The control face of a lab centrifuge needs a printed cover that is wiped daily with soap or 70% ethanol. It lies on a flat panel sloping at 45 degrees, 68 mm long down the slope, about 165 mm wide at the top and 170 mm at mid-height, with rounded lower corners. From the middle of the panel's top edge, the display area is 93 × 20.5 mm, centred 27.5 mm down. A clear pane 102 × 30.5 mm lies behind that area and is glued to this part. Touch electrodes sense fingers through the panel: five at 23 mm pitch, 50.5 mm down, centred, and one 65.5 mm to the right, 34.5 mm down. The panel will have a recess 0.75 mm deep cut to this part's outline. Keys have no travel and see under 1 N. Volume is 4,000 a year.

Nothing here has to move, so a plain film is enough: polycarbonate, 0.75 mm thick, which brings it flush with the panel. The keys are printed on its back, where wiping can't reach the ink, and a steel-rule die cuts the outline and window.

The film is 60 mm high and about 160 mm wide, and covers all six electrodes in one piece with no joints between keys. Its sides follow the panel: widest near the middle, narrower below where the housing's corners curve away. The lower corners have a 13 mm radius and the upper ones 5 mm.

The window is cut to the display area, 93 × 20.5 mm. The pane behind it overlaps by 4.5 mm at the sides and 5 mm above and below, which gives the adhesive a closed frame. Above the window, where the border is narrowest, 14 mm of film remain.

The part in build123d (millimetres):

```python
"""Overlay. A smooth film, printed on its back with the keys."""

from build123d import *

OVERLAY_T = 0.75
OVERLAY = [(77, -3, 5), (81, -41, 70), (76.5, -63, 13)]  # corners of the right half: x, y, radius
DISPLAY_W, DISPLAY_H, DISPLAY_Y = 93, 20.5, -27.5


def rounded(corners):
    """A face from corners (x, y, radius)."""
    with BuildSketch() as face:
        Polygon(*[c[:2] for c in corners], align=None)
        for x, y, r in corners:
            if r:
                fillet(face.vertices().sort_by_distance((x, y, 0))[0], r)
    return face.sketch if face.face().normal_at().Z > 0 else Sketch([-face.face()])


def mirrored(half):
    """All the corners of an outline, from those of its right half."""
    return [(-x, y, r) for x, y, r in half] + half[::-1]


def overlay_outline():
    return rounded(mirrored(OVERLAY))


with BuildPart() as overlay:
    with BuildSketch():
        add(overlay_outline())
        with Locations((0, DISPLAY_Y)):
            Rectangle(DISPLAY_W, DISPLAY_H, mode=Mode.SUBTRACT)
    extrude(amount=OVERLAY_T)

result = overlay.part
```
